A small waterproof camera tilts between two steel cheeks on a stub shaft at each side. Each cheek needs a bearing for its shaft.

- Shaft: stainless steel, 7.97 mm across, turning through 180 degrees at about 30 degrees a second.
- Cheek: a bore of 11 mm, 2.7 mm deep from the outer face, which is the datum. Behind it is a 9.6 mm recess, 1.3 mm deep, with an 8 x 1 O-ring that seals the shaft. The recess is open toward the bearing, and water at 5 bar pushes the O-ring that way.
- A hub on the shaft, 10 mm across, turns 0.1 mm outside the datum. The hubs of both sides also limit the camera's sideways play.
- Load: the camera may be pushed nose first into an obstacle with 200 N, shared by both sides.
- The bearing side is dry. No service in the head's life.
- 2,400 a year.

Only 2.7 mm of length is available, which rules out most rolling bearings, and the motion is slow. A plain phosphor bronze bush suits a stainless shaft and won't gall as steel on steel would. It doesn't lubricate itself and gets no service, so the shaft and the bush's bore and outer end must be greased when the head is put together. The O-ring keeps water from the grease. With 100 N on about 2.5 mm of effective length and 8 mm of diameter, the pressure is 5 MPa.

The bush also has to be the missing wall of the O-ring's recess. Its 8.03 mm bore closes to about 8 mm when it is pressed in. That leaves under 0.02 mm all round the shaft, too little for the rubber to creep into, and its flat end covers the recess out to 9.6 mm. Water pushes the ring on it with about 11 N.

The outside is 11.04 mm, so it grips the cheek with 0.04 mm of interference and needs no flange. It fills the bore's 2.7 mm and stays flush, 0.1 mm clear of the turning hub. When the camera is pushed sideways, the hub closes that gap and runs on the bush's end. The end that enters first has 0.2 mm chamfers. It is turned and reamed from bar, then parted off.

The part in FreeCAD (millimetres):

```python
"""Tilt bush. z = 0 is the end that enters first, 2.7 mm inside the cheek's outer face; z runs outward to that face."""

import FreeCAD as App
import Part
from FreeCAD import Vector

PRESS = 0.02  # the bush's radius is so much larger than that of the cheek's bore
TRUNNION_D, TILT_BUSH_D, TILT_BUSH_L = 8, 11, 2.7

piece = Part.makeCylinder(TILT_BUSH_D / 2 + PRESS, TILT_BUSH_L)
piece = piece.cut(Part.makeCylinder(TRUNNION_D / 2 + 0.015, TILT_BUSH_L))
piece = piece.makeChamfer(0.2, [e for e in piece.Edges if e.BoundBox.ZMax < 0.01])

result = piece
Part.show(result)
```
